An eaves beam spans 3,160 mm between two posts and comes in two halves. Design the left one.

Measure x from mid-side toward the left post (face at 1,580), heights from the ground, and depth inward from the plane where the post connector's M6 nuts bear.

- Connector nuts: x 1,508 and 1,560, height 2,034.
- Inner splice, nuts in the same plane: x 0 and 245, height 2,058. The right half starts at x = -30.
- Roof bars, sloping up inward at 26°: bolted from above at x 0, 602 and 1,204, depth 24, undersides at 2,117.
- Corner brace, bolted to the outside: x 1,320 and 1,465, height 2,034.
- Curtain track, bolted from below: x 60, 546, 1,032 and 1,518, depth 54.5, its top at 2,011.

Five bars load the whole beam with up to 0.26 kN each, and it ties the posts with 2.1 kN. Outdoors, under the eaves; 10,000 a year.

Everything bolts to one of three faces: a floor for the track, a web for connector, brace and splice, and a top that slopes at 26° to seat the bars. A channel with those three faces has one constant section, so it is punched and roll-formed from 1.5 mm galvanised steel, then powder-coated.

The web is 92 mm high, the floor 70 wide and the top 50. Both flanges end in 12 mm lips that stiffen their free edges. Five bars on 3,160 mm give 0.56 kNm; over a section modulus of about 9,200 mm³ that is about 61 MPa.

The half is 1,609 long. It runs 30 mm past mid-side, so the middle bar's bolt lands on whole metal, and stops 1 mm short of the post.

Nine 9.1 mm holes take rivet nuts for track, brace and bars, so that nobody has to hold a nut inside the beam while turning the bolt. Four 7 mm holes pass the connector's and the splice's bolts.

The model, in OpenSCAD:

```openscad
// Long beam left. Origin at mid-side on the lower outer edge, 2,012 above the ground and 1.5 outside the plane where the connector's nuts bear; the left post lies toward -x, and y points inward.

$fn = 96;
eps = 0.1;

RIDGE = 301;  // half the ridge
BAY = 2 * RIDGE;  // from roof bar to roof bar
OUT = 1394;  // outer faces of the posts
PITCH = 26;
SIN = sin(PITCH);
COS = cos(PITCH);
TAN = tan(PITCH);
SHEET = 1.5;
APEX = 2780;
BOLT_HOLE = 7;
NUT_HOLE = 9.1;
NUT_HEAD = 0.6;
POST = 115;
INNER = OUT - POST;
EAR_BOLTS = [20, 72];
EAR_BOLT_Z = 2034;
// section
BEAM_OUT = OUT - 10;
BEAM_Z = 2012;
BEAM_W = 70;
BEAM_SEAT = 50;
BEAM_LIP = 12;
BEAM_BOLT = 1512;  // down the slope, where the roof bars are bolted on
JOINT = 30;
SPLICE_Z = 2058;
SPLICE_BOLTS = [-275, -30, 30, 275];
BRACE_BOLTS = [115, 260];
TRACK_OUT = 1328;
TRACK_BOLTS = 4;
TRACK_END = 60;
TRACK_GAP = 2;  // from the post, which shuts the gliders in

function half(k) = k % 2 == 1 ? 0 : RIDGE;

// Where the bars of a side stand: so many to each side, and on the long sides one in the middle.
function bars(k, count) =
    let (last = half(k) + BAY * (count - 0.5))
    [for (x = [-last : BAY : last]) x];

function roof_z(out, lift = 0) = APEX - out * TAN + lift / COS;

// Unit normal to the left of the line from a to b
function left(a, b) = let (d = (b - a) / norm(b - a)) [-d.y, d.x];

// Arc of radius r about the centre of the fold at p, between the normals a and b
function fold(p, a, b, t, r) =
    let (
        centre = p + (a + b) * (2 * t / (1 + a * b)),
        start = atan2(a.y, a.x),
        turn = acos(a * b),
        steps = ceil(turn * $fn / 360)
    )
    [for (i = [0 : steps])
        let (angle = start + turn * i / steps)
        centre - r * [cos(angle), sin(angle)]];

// One face of the folded sheet, with folds of radius r
function face(corners, t, r) =
    let (
        last = len(corners) - 1,
        normals = [for (i = [0 : last - 1]) left(corners[i], corners[i + 1])]
    )
    concat(
        [corners[0] + normals[0] * (2 * t - r)],
        [for (i = [1 : last - 1]) each fold(corners[i], normals[i - 1], normals[i], t, r)],
        [corners[last] + normals[last - 1] * (2 * t - r)]
    );

// Section of a folded sheet that lies left of a line of corners, all folded to the left; the inner radii are one thickness.
module strip(corners, t) {
    near = face(corners, t, 2 * t);
    far = face(corners, t, t);
    polygon(concat(near, [for (i = [len(far) - 1 : -1 : 0]) far[i]]));
}

function track_length(k) = half(k) + INNER - TRACK_GAP;

function track_bolts(k) =
    [for (n = [0 : TRACK_BOLTS - 1])
        TRACK_END + (track_length(k) - 2 * TRACK_END) * n / (TRACK_BOLTS - 1)];

// Holes down from z = 0 through the sheet
module holes(points, d) {
    for (p = points)
        translate([p.x, p.y, -2 * SHEET])
            cylinder(d = d, h = 2 * SHEET + eps);
}

k = 0;
hand = -1;

end = half(k) + INNER;
web = roof_z(BEAM_OUT, -NUT_HEAD) - BEAM_Z;
top = [BEAM_SEAT * COS, web + BEAM_SEAT * SIN];
lip = [top.x + BEAM_LIP * SIN, top.y - BEAM_LIP * COS];

bolts = concat(
    [for (x = EAR_BOLTS) [hand * (end - x), EAR_BOLT_Z - BEAM_Z]],
    [for (x = SPLICE_BOLTS) if (hand * x > 0) [JOINT + x, SPLICE_Z - BEAM_Z]]
);

// Nuts for the track, the two for the brace, then those for the roof bars
track_nuts = [for (x = track_bolts(k)) [hand * x, 0]];
brace_nuts = [for (x = BRACE_BOLTS) [hand * (end - x), EAR_BOLT_Z - BEAM_Z]];
roof_nuts = [for (x = bars(k, 2)) if (hand * (x - JOINT) > 0) [x, -BEAM_BOLT]];

module under() {
    translate([0, BEAM_OUT - TRACK_OUT, 0])
        rotate([180, 0, 0])
            children();
}

module roof() {
    translate([0, BEAM_OUT, APEX - BEAM_Z])
        rotate([PITCH, 0, 0])
            translate([0, 0, -NUT_HEAD])
                children();
}

module beam() {
    difference() {
        translate([hand * (end - 1), 0, 0])
            rotate([90, 0, 90])
                linear_extrude(height = JOINT - hand * (end - 1))
                    strip([lip, top, [0, web], [0, 0], [BEAM_W, 0], [BEAM_W, BEAM_LIP]], SHEET);

        under() holes(track_nuts, NUT_HOLE);
        rotate([90, 0, 0]) holes(brace_nuts, NUT_HOLE);
        roof() holes(roof_nuts, NUT_HOLE);
        rotate([90, 0, 0]) holes(bolts, BOLT_HOLE);
    }
}

beam();
```
